An infrared lamp module clamps to the stand of a culture vessel. Its case is open below, and this part closes it and holds the cable socket. The datum is the centre of the case's opening; x points away from the vessel.

- Case: 24 mm in x, 62 mm in y, corners rounded 2.5 mm.
- Two bosses, 7 mm in x and 6 mm in y and level with the opening, with central 1.7 mm pilot holes at x 6, y ±25, for 2.2 × 8 mm tapping screws.
- Socket at x 1, y 17: M8 × 0.5, pointing down. It has 6 mm of thread inside its seat, which must also hold a nut 2.5 mm thick and 10 mm across flats.
- A circuit board and soft leads lie above.
- It is plugged and unplugged by hand, wiped with ethanol, and taken off before steaming.
- 200 a year, with no moulding tools.

A flat plate does this job. It follows the case's outline, 24 × 62 mm with 2.5 mm corners, so no edge catches a cloth.

The socket limits the thickness under its nut: 6 mm of thread less a 2.5 mm nut leaves 3.5 mm at most. I make it 2 mm, which keeps 1.5 mm of thread beyond the nut and stays stiff when a plug is pushed in, as the socket sits only 9.4 mm from a screw.

That is too near for a nut on the inner face. Its corners reach 5.8 mm from the socket's axis, but the boss's nearest corner is only 5.2 mm away, so a nut tightened at the wrong angle would hit the boss by up to 0.6 mm and keep the cover from closing. I therefore sink the nut in a hexagonal pocket 3 mm deep, which makes the cover 5 mm thick. The nut lies 0.5 mm below the boss and can't turn while the socket is tightened; only the socket's 8 mm thread passes the boss, 1.2 mm clear.

Sintered PA12 needs no mould and bears ethanol. Its holes come out slightly rough, so they have room: 8.5 mm for the M8 socket and 2.5 mm for the 2.2 mm screws. Their heads sit in 5 mm recesses, 2.5 mm deep, so that 5.5 mm of each screw reaches into its boss. There is no locating lip; the two screws place the cover, and the space inside stays free for the board and leads.

The model, in FreeCAD:

```python
"""Sender cover. The datum, the centre of the case's opening, lies at (3, 0, -16.5) here."""

import FreeCAD as App
import Part
from FreeCAD import Vector

SOCKET_THREAD = 8
CASE_X = (-9, 15)
CASE_Y = 31
CASE_Z = (-16.5, 18)
CASE_WALL = 2.5
PRINT_PLAY = 0.5
SENDER_SOCKET = (4, 17)
COVER_T = 5
NUT_AF = 10
NUT_DEPTH = 3  # sinks the 2.5 mm nut below the boss beside it
HEAD_D = 5
HEAD_DEPTH = COVER_T - CASE_WALL  # lets the 8 mm screws reach 5.5 mm into the bosses
BOSS_AT = (9, 25)
CASE_W = CASE_X[1] - CASE_X[0]
BOSSES = [(BOSS_AT[0], side * BOSS_AT[1]) for side in (-1, 1)]


def make_plate():
    bottom = CASE_Z[0] - COVER_T
    cover = Part.makeBox(CASE_W, 2 * CASE_Y, COVER_T, Vector(CASE_X[0], -CASE_Y, bottom))
    corners = [e for e in cover.Edges if e.BoundBox.ZLength > COVER_T / 2]
    cover = cover.makeFillet(CASE_WALL, corners)
    holes = [Part.makeCylinder(1.25, COVER_T + 2, Vector(x, y, bottom - 1)) for x, y in BOSSES]
    heads = [Part.makeCylinder(HEAD_D / 2, HEAD_DEPTH + 1, Vector(x, y, bottom - 1)) for x, y in BOSSES]
    return cover.cut(holes).cut(heads)


def make_nut_pocket():
    """A hexagon, open to the inside, with a flat towards the nearby screw."""
    a = (NUT_AF + PRINT_PLAY) / 2
    b = a / 3 ** 0.5
    outline = [(a, b), (0, 2 * b), (-a, b), (-a, -b), (0, -2 * b), (a, -b), (a, b)]
    centre = Vector(*SENDER_SOCKET, CASE_Z[0] - NUT_DEPTH)
    wire = Part.makePolygon([centre + Vector(x, y, 0) for x, y in outline])
    return Part.Face(wire).extrude(Vector(0, 0, NUT_DEPTH + 1))


socket = Part.makeCylinder(
    (SOCKET_THREAD + PRINT_PLAY) / 2,
    COVER_T + 2,
    Vector(*SENDER_SOCKET, CASE_Z[0] - COVER_T - 1),
)

result = make_plate().cut(socket).cut(make_nut_pocket())
Part.show(result)
```
